Over the shoulder hinge of an arm support sits a soft hood that keeps fingers and clothing out of a moving crank, and this is one of its two shells; 1,000 a year, used in rain and dust. Taking the hinge axis as datum, with x outboard, z up and y from the mechanism's middle plane, the crank sweeps a radius of 42 mm, its link bows inboard to about x = −64 mm, and a lever 13 mm thick swings through the middle plane above and outboard. The hood's foot slips over a sleeve 44 mm thick that spans x = −70 to 14 mm and ends at z = −47 mm, and the wearer must be able to push a lock bolt at (−3, −16) through the cloth, where it stands out to y = 20 mm.

The shell must be soft enough to press a bolt through, yet keep its shape over a moving crank. I use 0.7 mm cloth, stretched over a block and trimmed straight at the hem.

Its rim stands 8 mm from the middle plane. With the other shell that makes a 16 mm gap, enough for the 13 mm lever, and a gusset can close it where no lever passes. From the rim the cloth bulges 14.7 mm, so its inner face lies at y = 22 mm. That just covers the 44 mm sleeve and leaves 2 mm over the lock bolt, so a thumb finds the bolt at once.

In outline it runs from x = −84 to 18 mm, clear of the link, and rises to about z = 49 mm inboard. Over the hinge it is lower: the rim passes 34 mm above the axis, and the crank sweeps 42 mm. Outboard the rim falls away further, and with the arm low the crank points up and outboard, so its end comes out through the gap, by about 18 mm, which is a weak spot that can catch a finger: as drawn, the hood does not do its job there. Before it is made, the rim of both shells must be raised to at least 50 mm from the hinge axis wherever the crank passes, and each needs an elastic lip 8 mm wide along the open part of the gap, so that the two meet in the middle plane and the lever parts them. The hem is at z = −59 mm, 12 mm below the sleeve's top edge, which gives the seam its overlap.

The model, in FreeCAD:

```python
"""Hood half.

It is drawn lying on XY: x outboard, y up, z away from the middle plane, with the rim on z = 0.
The hinge axis is at x = -1, y = 580.
"""

import math
import FreeCAD as App
import Part
from FreeCAD import Vector

CLOTH = 0.7
HOUSING_WALL = 1.3
SPRING_BORE = 28
SLEEVE_FOAM = 6
HEM_Z = 521
HOOD_GUSSET = 16
HOOD_CROWN = 22
HOOD = [(-83, 480, 0), (-85, 625, 30), (-38, 631, 60), (8, 612, 34), (17, 560, 80), (17, 480, 0)]


def sin(degrees):
    return math.sin(math.radians(degrees))


def cos(degrees):
    return math.cos(math.radians(degrees))


HOUSING_R = SPRING_BORE / 2 + HOUSING_WALL
SLEEVE_PUFF = SLEEVE_FOAM + CLOTH
SLEEVE_Y = HOUSING_R + SLEEVE_PUFF
HOOD_PUFF = SLEEVE_Y + CLOTH - HOOD_GUSSET / 2


def outline(corners):
    """A wire on XY through corners (x, y, radius)."""
    points = [Vector(x, y, 0) for x, y, radius in corners]
    bends = []
    for i, corner in enumerate(corners):
        point, radius = points[i], corner[2]
        back = (points[i - 1] - point).normalize()
        ahead = (points[(i + 1) % len(points)] - point).normalize()
        half = back.getAngle(ahead) / 2
        reach = radius / math.tan(half)
        middle = (back + ahead).normalize() * (radius / math.sin(half) - radius)
        bends.append((point + back * reach, point + middle, point + ahead * reach))
    edges = []
    for i, (start, middle, end) in enumerate(bends):
        if corners[i][2]:
            edges.append(Part.Arc(start, middle, end).toShape())
        edges.append(Part.LineSegment(end, bends[(i + 1) % len(bends)][0]).toShape())
    return Part.Wire(edges)


def puff(corners, depth, edges, inset=0, skirt=0):
    """A cushion on XY. edges: how far its rounding reaches in from the left, right, lower and upper rim."""
    rim = outline(corners)
    box, rings = rim.BoundBox, []
    for angle in range(0, 91, 15):
        a, b, c, d = (inset + (edge - inset) * (1 - cos(angle)) for edge in edges)
        sx, sy = (box.XLength - a - b) / box.XLength, (box.YLength - c - d) / box.YLength
        squeeze = App.Matrix(
            sx, 0, 0, box.XMin * (1 - sx) + a,
            0, sy, 0, box.YMin * (1 - sy) + c,
            0, 0, 1, (depth - inset) * sin(angle),
            0, 0, 0, 1,
        )
        rings.append(rim.transformGeometry(squeeze).Wires[0])
    cushion = Part.makeLoft(rings, True, False, False, 8)
    if skirt:
        cushion = cushion.fuse(Part.Face(rings[0]).extrude(Vector(0, 0, -skirt)))
    return cushion


def cloth_over(cushion, thick=CLOTH):
    """The cloth that is stretched over cushion(inset, skirt)."""
    outside, inside = cushion(0, 0), cushion(thick, 2)
    return outside.cut(inside)


def hood_cushion(inset, skirt):
    return puff(HOOD, HOOD_PUFF, (HOOD_PUFF, HOOD_PUFF, inset, HOOD_CROWN), inset, skirt)


below_hem = Part.makeBox(200, 100, 40, Vector(-130, HEM_Z - 100, -10))
hood = cloth_over(hood_cushion).cut(below_hem)

result = hood
Part.show(result)
```
